Two inductive limit switches sit under a beam, and a camera head travels along it. Design the target on the head that trips them. One per machine, 60 a year.

Datum is the rear face of the head's plate and the middle height of the beam. The plate has two M4 threads, 7.5 mm either side of the head's middle and 48 mm down. Its foot is 30 mm wide and ends 57 mm down. The beam's underside is 20 mm down. The switches look downward from 26 mm down. They are 10 mm wide, centred 40 mm behind the plate, and sit 316 mm either side of the beam's middle.

The target's edge must be over a switch's centre when the head is 301 mm from the beam's middle. The switches sense steel up to 3 mm away. We want a 1.5 mm gap, which the fitter can correct.

An inductive switch reaches its rated distance on steel, so the target is a steel strip, laser-cut, bent once and zinc plated. At 3.42 mm thick it holds its shape on a 45 mm reach.

The width follows from the trip point: 316 − 301 = 15 mm each side of the middle, so 30 mm, the same as the plate's foot. One leg lies against the plate down to 57 mm. The other runs back under the beam with its upper face 27.5 mm down, 1.5 mm below the switches. Its 45 mm reach covers the whole switch, which ends at 45 mm.

The two screw holes are upright slots, 4.5 mm wide with 3 mm of way. They move the target 1.5 mm up or down, which takes up the tolerances of bend, plate and beam. The inside bend radius is 4 mm.

The model, in build123d:

```python
"""X switch cam."""

import math
from collections import namedtuple
from build123d import *

Drilling = namedtuple("Drilling", "at along d depth kind through head sink slot", defaults=("drill", True, None, 0, None))
XP = (1, 0, 0)
YN = (0, -1, 0)
UP = (0, 0, 1)
BOTH = (-1, 1)
PITCH = {3: 0.5, 4: 0.7, 5: 0.8, 6: 1, 8: 1.25}  # ISO 261
CORE = {3: 2.5, 4: 3.3, 5: 4.2, 6: 5, 8: 6.8}
CLEAR = {3: 3.4, 4: 4.5, 5: 5.5, 6: 6.6, 8: 9}  # ISO 273
PROFILE = 40
HALF = PROFILE / 2
STRAP, BEND_R = 3.42, 4  # bent brackets
SWITCH_HIGH = 6
SWITCH_GAP = 1.5
CAM_REACH = 45
CAM_SLOT = 3
X_CAM_WIDE, X_CAM_FOOT, X_CAM_SCREWS = 30, -57, [(-7.5, -48), (7.5, -48)]
X_CAM_HOLES = [Drilling((x, STRAP, z), YN, CLEAR[4], STRAP, slot=(0, 0, CAM_SLOT)) for x, z in X_CAM_SCREWS]
CAM_FACE = HALF + SWITCH_HIGH + SWITCH_GAP + STRAP / 2  # from the beam's middle down to the middle of the strip's thickness
X_CAM_LINE = [(STRAP / 2, X_CAM_FOOT), (STRAP / 2, -CAM_FACE), (CAM_REACH, -CAM_FACE)]


def outline(points):
    """A sketch through corners (x, y) or (x, y, radius)."""
    with BuildSketch() as shape:
        Polygon(*[p[:2] for p in points], align=None)
        for radius in sorted({p[2] for p in points if len(p) > 2}):
            spots = [p[:2] for p in points if p[2:] == (radius,)]
            fillet([v for v in shape.vertices() if any(math.dist((v.X, v.Y), s) < 1e-4 for s in spots)], radius)
    return shape.sketch


def rod(d, start, end, at=(0, 0, 0), along=UP, mode=Mode.ADD):
    with Locations(Plane(at, z_dir=along).offset((start + end) / 2)):
        Cylinder(d / 2, abs(end - start), mode=mode)


def bore(d, start, end, at=(0, 0, 0), along=UP):
    rod(d, start, end, at, along, Mode.SUBTRACT)


def countersink(d, at, along, deep):
    with Locations(Plane(at, z_dir=along).offset(deep / 2)):
        Cone(d / 2, d / 2 - deep, deep, mode=Mode.SUBTRACT)


def drilled(holes):
    for hole in holes:
        if hole.slot:
            with BuildSketch(Plane(hole.at, x_dir=hole.slot, z_dir=hole.along)) as way:
                SlotCenterToCenter(Vector(hole.slot).length, hole.d)
            extrude(way.sketch, amount=hole.depth, mode=Mode.SUBTRACT)
        else:
            bore(hole.d, 0, hole.depth, hole.at, hole.along)
        if hole.kind == "tap" and not hole.through:
            bore(CORE[hole.d], 0, hole.depth + 3 * PITCH[hole.d], hole.at, hole.along)
        if hole.kind == "ream" and not hole.through:
            bore(round(hole.d - 0.2, 1), 0, hole.depth + 1, hole.at, hole.along)
        if hole.head:
            bore(hole.head[0], 0, hole.head[1], hole.at, hole.along)
        if hole.sink:
            countersink(hole.sink, hole.at, hole.along, (hole.sink - hole.d) / 2)


def extrusion(section, length, holes=()):
    """A length of profile along x, about its middle."""
    with BuildPart() as piece:
        extrude(Plane.YZ.offset(-length / 2) * section, amount=length, dir=XP)
        drilled(holes)
    return piece.part


line = X_CAM_LINE
wide = X_CAM_WIDE
holes = X_CAM_HOLES

ways = [(Vector(b) - Vector(a)).normalized() for a, b in zip(line, line[1:])]
lefts = [Vector(-w.Y, w.X) * (STRAP / 2) for w in ways]
sides = []
for s in BOTH:
    corners = [(*tuple(Vector(p) + (m + n) * s)[:2], BEND_R + STRAP * (a.cross(b).Z * s < 0))
               for p, m, n, a, b in zip(line[1:], lefts, lefts[1:], ways, ways[1:])]
    sides.append([tuple(Vector(line[0]) + lefts[0] * s)[:2], *corners, tuple(Vector(line[-1]) + lefts[-1] * s)[:2]])

result = extrusion(outline(sides[0] + sides[1][::-1]), wide, holes)
```
